- Right wall of a carrier's rear half; holds a driven wheel.
- Datum: x from the body's middle to the rear, z from the ground, y outward from the middle plane; mm.
- Wheel bearing housing: 54 spigot at x 322, z 101.6; four M6 screws on a 72 circle.
- Motor carrier: 56 boss at x 191.7, z 101.6, moving 3 either way along x. Four M6 screws at ±20 by ±43, tightened from outside.
- Floor below z 38, dowels at x -35 and 375; cross wall ahead of x -88.5; covers above z 202.5 and behind x 428.5, with a 45° bevel between.
- Deck underside at z 200. Two beams at x 5 and 313 hang by tongues 15 wide and 6 high.
- Screws into the edges, all at y 245: M5 from the floor at x -55, 60, 175, 285 and 395; M4 from the cross wall at z 55, 85, 115, 145 and 175, from the covers at x -82, -52 and 366 on top and at z 141 behind, and from the deck through the beams' tongues.
- Inner face at y 240; a belt pulley turns from y 258.5.
- Load: 540 N up at y 322, and 220 N sideways at the ground.
- 100 a year, indoors.

The wheel bends this wall by 540 x 0.082 + 220 x 0.102 = 67 N m, and the bearing bore must stay in line with the motor. One plate of 6061, milled flat, gives both bores in one holding.

It is 10 mm thick so that its edges can take blind threads: M5 from the floor, M4 from the covers, deck and cross wall. Two 4.3 mm sockets in the lower edge take the floor's dowels with play.

The motor's boss runs in a slot 56.2 wide with 6 mm between its end centres. The four clamp holes are countersunk outside, where their screws can be reached beside the belt.

The beams' notches are 8 deep from the inside and leave 2 mm of wall outside. Their rounded bottom corners lead the tongues to the middle.

Ahead of the motor the plate carries little, so a pocket 172 x 112 mm leaves a 4 mm web. The 4 mm hole at x 119, z 117 is an M4 thread for an earth screw that only the left wall gets; here it stays empty and can be left out.

The part in FreeCAD (millimetres):

```python
"""Rear right side plate, mirrored from the left one: x to the rear, y up from the ground, z inward from the outer face."""

import math
import FreeCAD as App
import Part
from FreeCAD import Vector

HALF_LENGTH = 430
UNDERSIDE, TOP, BEVEL = 33, 204, 55
REAR_START = -102  # where the module ends at the gap
SKIN = 1.5  # sheet of covers and brackets, and its inside bend radius
FLOOR_T, SIDE_T, BULKHEAD_T = 5, 10, 12
FLOOR_TOP = UNDERSIDE + FLOOR_T
FRAME_TOP = TOP - SKIN
LID_END = 360  # top cover and deck end here, fascia and tail cover begin
END_SCREW_X = 366
CORNER_SCREW_Z = 141
BAND_END = -42
BAND_TOP_SCREW_X = (-82, -52)
BULKHEAD_SCREW_Z = (55, 85, 115, 145, 175)
FLOOR_SCREW_X = (-55, 60, 175, 285, 395)
FLOOR_DOWEL_X = (-35, 375)
DOWEL_SOCKET = (4.3, 7)  # two sockets take up 0.3 either way in their dowels' distance
EARTH_AT = (119, 117)  # M4 thread for the left plate's earth screw; empty in the right one
POCKET_Z, POCKET_H, POCKET_R, POCKET_WEB = 114, 112, 10, 4  # lightening pockets
SIDE_POCKET = (-66, 106)
DECK_T = 4
DECK_BEND = 5
DECK_SCREW_X = (5, 313)
BEAM_W = 15
TONGUE_H, NOTCH_DEPTH, NOTCH_R = 6, 8, 3
WHEEL_D = 203.2
WHEELBASE = 644
AXLE_X, AXLE_Z = WHEELBASE / 2, WHEEL_D / 2
HOUSING_SPIGOT = 54
HOUSING_PCD = 72
BELT_CENTRES = 130.3
MOTOR_X = AXLE_X - BELT_CENTRES
BOSS_D = 56
MOUNT_SCREWS = (40, 86)
TENSION_TRAVEL = 6
PITCH = {3: 0.5, 4: 0.7, 5: 0.8, 6: 1, 8: 1.25}
TAP_DRILL = {3: 2.5, 4: 3.3, 5: 4.2, 6: 5, 8: 6.8}
CLEAR = {3: 3.4, 4: 4.5, 5: 5.5, 6: 6.6, 8: 9}
LEAD_IN = 0.5
SINK = 2.24  # countersinks to ISO 10642, in thread diameters
SIDES = (-1, 1)


def grid(size, centre=(0, 0)):
    return [(centre[0] + i * size[0] / 2, centre[1] + k * size[1] / 2) for i in SIDES for k in SIDES]


def upright_edges(piece, points, height):
    """The edges along z that stand on these points."""
    middles = [Vector(x, y, height / 2) for x, y in points]
    return [e for e in piece.Edges if any(e.CenterOfMass.distanceToPoint(m) < 0.001 for m in middles)]


def rounded_box(length, width, height, radius, centre):
    box = Part.makeBox(length, width, height, Vector(centre[0] - length / 2, centre[1] - width / 2, 0))
    return box.makeFillet(radius, upright_edges(box, grid((length, width), centre), height))


def slot(travel, diameter, height, centre):
    x, y = centre
    h, r = travel / 2, diameter / 2
    wire = Part.Wire([
        Part.LineSegment(Vector(x - h, y - r, 0), Vector(x + h, y - r, 0)).toShape(),
        Part.Arc(Vector(x + h, y - r, 0), Vector(x + h + r, y, 0), Vector(x + h, y + r, 0)).toShape(),
        Part.LineSegment(Vector(x + h, y + r, 0), Vector(x - h, y + r, 0)).toShape(),
        Part.Arc(Vector(x - h, y + r, 0), Vector(x - h - r, y, 0), Vector(x - h, y - r, 0)).toShape(),
    ])
    return Part.Face(wire).extrude(Vector(0, 0, height))


def tapped(points, way, size, depth):
    """Blind threads into a face that looks that way, drilled three pitches deeper."""
    holes = []
    for p in points:
        thread = Part.makeCylinder(size / 2, depth, Vector(*p), -way)
        drill = Part.makeCylinder(TAP_DRILL[size] / 2, depth + 3 * PITCH[size], Vector(*p), -way)
        holes.append(thread.fuse(drill))
    return holes


def bored(points, way, diameter, depth):
    return [Part.makeCylinder(diameter / 2, depth, Vector(*p), -way) for p in points]


def countersunk(points, way, size, depth):
    holes = []
    for p in points:
        shank = Part.makeCylinder(CLEAR[size] / 2, depth, Vector(*p), -way)
        head = Part.makeCone(SINK * size / 2, 0, SINK * size / 2, Vector(*p), -way)
        holes.append(shank.fuse(head))
    return holes


def lead_in(piece, diameter):
    """Chamfers the round edges of that size."""
    edges = [e for e in piece.Edges if isinstance(e.Curve, Part.Circle) and abs(2 * e.Curve.Radius - diameter) < 0.001]
    return piece.makeChamfer(LEAD_IN, edges)


def beam_notches():
    """Each is open upward, and its round corners lead a beam's tongue to the middle."""
    return [
        rounded_box(BEAM_W + 0.2 + 2 * NOTCH_R, 2 * TONGUE_H, NOTCH_DEPTH, NOTCH_R, (x, TOP - DECK_T))
        for x in DECK_SCREW_X
    ]


def make_rear_left_side_plate():
    """x along the module, y up, z through the plate from its inner face."""
    first, last, mitre = REAR_START + SKIN + BULKHEAD_T, HALF_LENGTH - SKIN, SKIN * math.tan(math.radians(22.5))
    seat = TOP - DECK_T
    bevel = [(last, TOP - BEVEL - mitre), (HALF_LENGTH - BEVEL - mitre, FRAME_TOP)]
    step = [(LID_END, FRAME_TOP), (LID_END - DECK_BEND, seat), (BAND_END + DECK_BEND, seat), (BAND_END, FRAME_TOP)]
    middle = SIDE_T / 2
    right, left = Vector(1, 0, 0), Vector(-1, 0, 0)
    up, down = Vector(0, 1, 0), Vector(0, -1, 0)
    outward = Vector(0, 0, 1)

    points = [(first, FLOOR_TOP), (last, FLOOR_TOP)] + bevel + step + [(first, FRAME_TOP)]
    outline = Part.makePolygon([Vector(x, y, 0) for x, y in points + points[:1]])
    plate = Part.Face(outline).extrude(Vector(0, 0, SIDE_T))
    plate = plate.makeFillet(8, upright_edges(plate, bevel + step[1:3], SIDE_T))

    plate = plate.cut(Part.makeCylinder(HOUSING_SPIGOT / 2, SIDE_T, Vector(AXLE_X, AXLE_Z, 0)))
    plate = lead_in(plate, HOUSING_SPIGOT)

    housing_square = HOUSING_PCD * math.sqrt(0.5)
    cuts = [slot(TENSION_TRAVEL, BOSS_D + 0.2, SIDE_T, (MOTOR_X, AXLE_Z))]
    cuts += bored([(*p, SIDE_T) for p in grid((housing_square, housing_square), (AXLE_X, AXLE_Z))], outward, 6, SIDE_T)
    cuts += countersunk([(*p, SIDE_T) for p in grid(MOUNT_SCREWS, (MOTOR_X, AXLE_Z))], outward, 6, SIDE_T)  # the belt is set from outside
    cuts += beam_notches()
    cuts.append(rounded_box(SIDE_POCKET[1] - SIDE_POCKET[0], POCKET_H, SIDE_T - POCKET_WEB, POCKET_R, (sum(SIDE_POCKET) / 2, POCKET_Z)))
    cuts += bored([(*EARTH_AT, SIDE_T)], outward, 4, SIDE_T)
    cuts += tapped([(x, FRAME_TOP, middle) for x in BAND_TOP_SCREW_X + (END_SCREW_X,)], up, 4, 10)
    cuts += tapped([(x, seat - TONGUE_H, middle) for x in DECK_SCREW_X], up, 4, 12)
    cuts += tapped([(last, CORNER_SCREW_Z, middle)], right, 4, 10)
    cuts += tapped([(x, FLOOR_TOP, middle) for x in FLOOR_SCREW_X], down, 5, 13)
    cuts += bored([(x, FLOOR_TOP, middle) for x in FLOOR_DOWEL_X], down, *DOWEL_SOCKET)
    cuts += tapped([(first, z, middle) for z in BULKHEAD_SCREW_Z], left, 4, 14)
    for c in cuts:
        plate = plate.cut(c)
    return plate.removeSplitter()


result = make_rear_left_side_plate().mirror(Vector(0, 0, SIDE_T / 2), Vector(0, 0, 1))
Part.show(result)
```
